Behind the stator of a small servo motor, this piece carries the rear bearing and the encoder. Its front joint face is z = 0, and the rear is negative.

- Frame: 53 H7 bore in front. Encoder cover: 52 mm bore, joint at -7.5. An O-ring lies round each bore, the cover's in a recess that reaches 27.35 mm from the axis. Outside, both are 60 mm square at the joints, with the corners relieved for the motor's mounting screws so that 39 mm of each side remains.
- Bearing: 22 × 7 mm, rear face at -7.64, 58 N radial. A screwed plate holds it against 79 N rearward, with M2.5 screws at radius 14.5 mm and 0, 120 and 240°. The ring's width may be 0.12 mm short.
- Encoder base: 48 mm across, seated at -7.5, with M2.5 screws at radius 20.2 mm and 60, 180 and 300°.
- M3 tie bolts at (26.2, -15.7) and quarter turns, heads 5.5 × 3 mm, seated at -3.5 below the cover. M3 cover screws at (26.2, 15.7) and quarter turns.
- Potted stator: 49.4 mm across, reaching back to z = 1.5, with a 7.4 mm wide bridge out to the frame at -x.
- One M2 outlet screw on the -x side at z = -2.2, y = 11.5.
- 20,000 a year.

Two registers, a bearing seat and many screw bosses share 7.5 mm of depth. Die-cast A380 gives the bosses and ribs, and turning from both sides gives the seats.

The bearing seat is 6.86 mm deep, so the ring stands 0.14 mm proud. Even a ring that is 0.12 mm narrow is therefore touched by its plate before the bracket is. In front, a 19 mm opening leaves a 1.5 mm shoulder under the ring. The boss is 26.6 mm outside and ends 0.7 mm short of the potted stator.

The front lip is 53 mm and centres the bearing in the frame. A 9 mm notch in it clears the bridge over the leads, and its root stays to back the O-ring.

Tie bolt heads sink into counterbores 6 mm across and 4 mm deep. That is tight: about 0.6 mm of wall remains outside, and 0.2 mm to the cover's O-ring recess. A 6.4 mm counterbore would reach that recess.

The model, in build123d:

```python
"""Rear bracket."""

import functools
import math
from build123d import *

BODY = 60
LOBE = 39  # width of a side between two corner reliefs
LOBE_R = 2
BRACKET_Z = -35  # joint of frame and rear bracket; this, COVER_Z and OUTLET_Z are measured from the motor's mounting face
COVER_Z = -42.5  # joint of rear bracket and cover
BRACKET_L = BRACKET_Z - COVER_Z
DRAFT = 1.5
CORE_DRAFT, ROOT_R = 4, 0.6
STOCK = 0.4  # on the machined faces of the castings
LEAD_IN = 0.3
CORNER_R = 5.25  # in the corner reliefs
LOBE_SCREW = (26.2, 15.7)
PITCH = {2: 0.4, 2.5: 0.45, 3: 0.5, 12: 1.5}
CLEARANCE = {2: 2.4, 2.5: 2.9, 3: 3.4}
DRILL_POINT = 140
TIE_SEAT_D, TIE_SEAT_H = 6, 4  # the head has more play than the shank, and the seat stays off the cover's O-ring
REAR_BORE = 53
COVER_BORE = 52
LIP_H, COVER_PLAY = 2, 0.03
REAR_LIP_D = REAR_BORE
COVER_LIP_D = COVER_BORE - COVER_PLAY
LIP_NOTCH_W, LIP_NOTCH_LEFT = 9, 1.1  # the bracket's lip clears the potted leads, and keeps its root for the O-ring
FRONT_BEARING = REAR_BEARING = (8, 22, 7)  # 608
PROUD = 0.14  # the rear bearing stands out by more than its width may fall short, and the keeper springs onto it
REAR_SEAT_H = REAR_BEARING[2] - PROUD
REAR_BOSS_D, REAR_BOSS_H, SHOULDER_D = 26.6, 8.3, 19
RIB_T = 3
BRACKET_POCKET_D, BRACKET_WALL, BRACKET_BOSS_H, BOSS_D = 50.4, 4, 1, 6.5
KEEPER_SCREW_R, KEEPER_ANGLES, KEEPER_BOSS_H = 14.5, (0, 120, 240), 6.5
BASE_SEAT_D = 48
BASE_SCREW_R, BASE_ANGLES = 20.2, (60, 180, 300)
OUTLET_Z = -32.5
OUTLET_THREAD = 3.9
OUTLET_DRILL = 4.5
OUTLET_SCREW = (4.7, 11.5)


def polar(radius, angle):
    return radius * math.cos(math.radians(angle)), radius * math.sin(math.radians(angle))


def pinwheel(x, y):
    """A point and its copies at quarter turns."""
    return [(x, y), (-y, x), (-x, -y), (y, -x)]


def lean(height, angle):
    return height * math.tan(math.radians(angle))


COVER_SCREWS = pinwheel(*LOBE_SCREW)
TIE_BOLTS = pinwheel(LOBE_SCREW[0], -LOBE_SCREW[1])
KEEPER_SCREWS = [polar(KEEPER_SCREW_R, a) for a in KEEPER_ANGLES]
BASE_SCREWS = [polar(BASE_SCREW_R, a) for a in BASE_ANGLES]
OUTLET_SCREWS = [(-OUTLET_SCREW[0], OUTLET_SCREW[1]), (OUTLET_SCREW[0], -OUTLET_SCREW[1])]


def half_section(*points):
    """A closed outline of (radius, z) points, to be revolved."""
    with BuildSketch(Plane.XZ) as sketch:
        Polygon(*points, align=None)
    return sketch.sketch


def rounded_section(*points):
    """The same from (radius, z) or (radius, z, fillet) points."""
    with BuildSketch(Plane.XZ) as sketch:
        Polygon(*[p[:2] for p in points], align=None)
        for r, z, radius in [p for p in points if len(p) == 3]:
            fillet(sketch.vertices().sort_by_distance((r, z, 0))[0], radius)
    return sketch.sketch


def drafted(outline, z_from, z_to, angle):
    """An outline that lies at z_from, drawn to z_to with its sides leaning in."""
    with BuildPart() as prism:
        way = math.copysign(1, z_to - z_from)
        extrude(outline.moved(Location((0, 0, z_from))), amount=abs(z_to - z_from), dir=(0, 0, way))
        draft(prism.faces().sort_by(Axis.Z)[1:-1], Plane((0, 0, z_from), z_dir=(0, 0, way)), angle)
    return prism.part


def disc(diameter):
    with BuildSketch() as sketch:
        Circle(diameter / 2)
    return sketch.sketch


def oblong(length, width, radius=0, x=0, y=0):
    with BuildSketch() as sketch:
        with Locations((x, y)):
            RectangleRounded(length, width, radius) if radius else Rectangle(length, width)
    return sketch.sketch


def roots(part, *heights):
    """The round edges where registers and cores meet the flat faces at these heights."""
    flats = part.faces().filter_by(Axis.Z).filter_by(lambda face: any(abs(face.center().Z - z) < 0.01 for z in heights))
    return flats.edges().filter_by(GeomType.CIRCLE).filter_by(lambda edge: edge.is_closed and math.hypot(edge.arc_center.X, edge.arc_center.Y) < 0.01)


def lobed_outline():
    """The body's section: a square whose corners are relieved for the mounting screws."""
    with BuildSketch() as sketch:
        Rectangle(BODY, LOBE)
        Rectangle(LOBE, BODY)
        fillet(sketch.vertices().filter_by(lambda v: abs(abs(v.X) - abs(v.Y)) < 0.01), CORNER_R)
        fillet(sketch.vertices().filter_by(lambda v: abs(abs(v.X) + abs(v.Y) - (BODY + LOBE) / 2) < 0.01), LOBE_R)
    return sketch.sketch


def blind_thread(size, thread, drill):
    """A tapped hole from z = 0 downward, with the rest of its tap drill's hole."""
    core = (size - PITCH[size]) / 2
    with BuildPart() as hole:
        revolve(half_section((0, 0), (size / 2, 0), (size / 2, -thread), (core, -thread), (core, -drill), (0, -drill - lean(core, 90 - DRILL_POINT / 2))), Axis.Z)
    return hole.part


def round_lip(diameter, z, way):
    """What the lathe takes off a joint face at z and off its lip of this diameter; way: +1 or -1, where the lip points."""
    r, end = diameter / 2, z + way * LIP_H
    return half_section((BODY, z), (r, z), (r, end - way * LEAD_IN), (r - LEAD_IN, end), (r - 4, end), (r - 4, end + way), (BODY, end + way))


def cable_side(x, z):
    """A plane on the side where the cables leave: its z points away from the body, its x along the shaft."""
    return Plane((x, 0, z), x_dir=(0, 0, 1), z_dir=(-1, 0, 0))


@functools.cache
def bracket_casting():
    """Its origin lies in the front joint face."""
    front, back, floor = LIP_H + STOCK, -BRACKET_L - STOCK, BRACKET_WALL - BRACKET_L
    pocket_r, boss_top = BRACKET_POCKET_D / 2, REAR_BOSS_H - BRACKET_L
    with BuildPart() as casting:
        add(drafted(lobed_outline(), STOCK, back, DRAFT))
        add(drafted(disc(REAR_BORE + 2.5 * STOCK), STOCK, front, 2 * DRAFT))
        add(drafted(disc(COVER_BORE + 2.5 * STOCK), back, back - LIP_H, 2 * DRAFT))
        add(drafted(disc(BASE_SEAT_D - STOCK), back - LIP_H, back, 2 * CORE_DRAFT), mode=Mode.SUBTRACT)
        fillet(roots(casting, STOCK, back), ROOT_R)
        revolve(rounded_section((0, front), (pocket_r, front), (pocket_r - lean(front - floor, CORE_DRAFT), floor, 1.5), (REAR_BOSS_D / 2 + lean(boss_top - floor, CORE_DRAFT), floor, 1),
                                (REAR_BOSS_D / 2, boss_top, 1.5), (0, boss_top)), Axis.Z, mode=Mode.SUBTRACT)
        add(drafted(disc(REAR_BEARING[1] - STOCK), back, REAR_SEAT_H - BRACKET_L - STOCK, CORE_DRAFT), mode=Mode.SUBTRACT)
        fillet(roots(casting, REAR_SEAT_H - BRACKET_L - STOCK), ROOT_R)
        add(drafted(oblong(BODY / 6, LIP_NOTCH_W, x=-REAR_BORE / 2), front, LIP_NOTCH_LEFT, 2 * CORE_DRAFT), mode=Mode.SUBTRACT)
        with Locations(*KEEPER_SCREWS):
            add(drafted(disc(BOSS_D), floor, KEEPER_BOSS_H - BRACKET_L, CORE_DRAFT))
        with Locations(*BASE_SCREWS):
            add(drafted(disc(BOSS_D + 1), floor - 0.5, floor + BRACKET_BOSS_H, 2 * CORE_DRAFT))
        with PolarLocations(0, len(BASE_ANGLES), BASE_ANGLES[0]):
            add(drafted(oblong(pocket_r - 11, RIB_T + 0.5, x=pocket_r / 2 + 7), floor - 0.5, floor + BRACKET_BOSS_H, 2 * CORE_DRAFT))
        with Locations(*TIE_BOLTS):  # cored, and counterbored afterwards
            add(drafted(disc(TIE_SEAT_D - 2 * STOCK), back, TIE_SEAT_H - BRACKET_L - STOCK, CORE_DRAFT * 1.2), mode=Mode.SUBTRACT)
    return casting.part


back, seat_r, base_r = -BRACKET_L, REAR_BEARING[1] / 2, BASE_SEAT_D / 2
with BuildPart() as bracket:
    add(bracket_casting())
    revolve(round_lip(REAR_LIP_D, 0, 1), Axis.Z, mode=Mode.SUBTRACT)
    revolve(round_lip(COVER_LIP_D, back, -1), Axis.Z, mode=Mode.SUBTRACT)
    revolve(half_section((0, back + REAR_SEAT_H), (seat_r, back + REAR_SEAT_H), (seat_r, back + LEAD_IN), (seat_r + LEAD_IN, back), (base_r, back),
                         (base_r, back - LIP_H + LEAD_IN), (base_r + LEAD_IN, back - LIP_H), (0, back - LIP_H)), Axis.Z, mode=Mode.SUBTRACT)
    Hole(SHOULDER_D / 2)
    with Locations(*[Location((x, y, back), (180, 0, 0)) for x, y in TIE_BOLTS]):
        CounterBoreHole(CLEARANCE[3] / 2, TIE_SEAT_D / 2, TIE_SEAT_H)
    with Locations(*COVER_SCREWS):
        Hole(3 / 2)
    with Locations(*KEEPER_SCREWS, *BASE_SCREWS):
        Hole(2.5 / 2)
    with Locations(cable_side(-BODY / 2, OUTLET_Z - BRACKET_Z)), Locations(OUTLET_SCREWS[0]):
        add(blind_thread(2, OUTLET_THREAD, OUTLET_DRILL), mode=Mode.SUBTRACT)

result = bracket.part
```
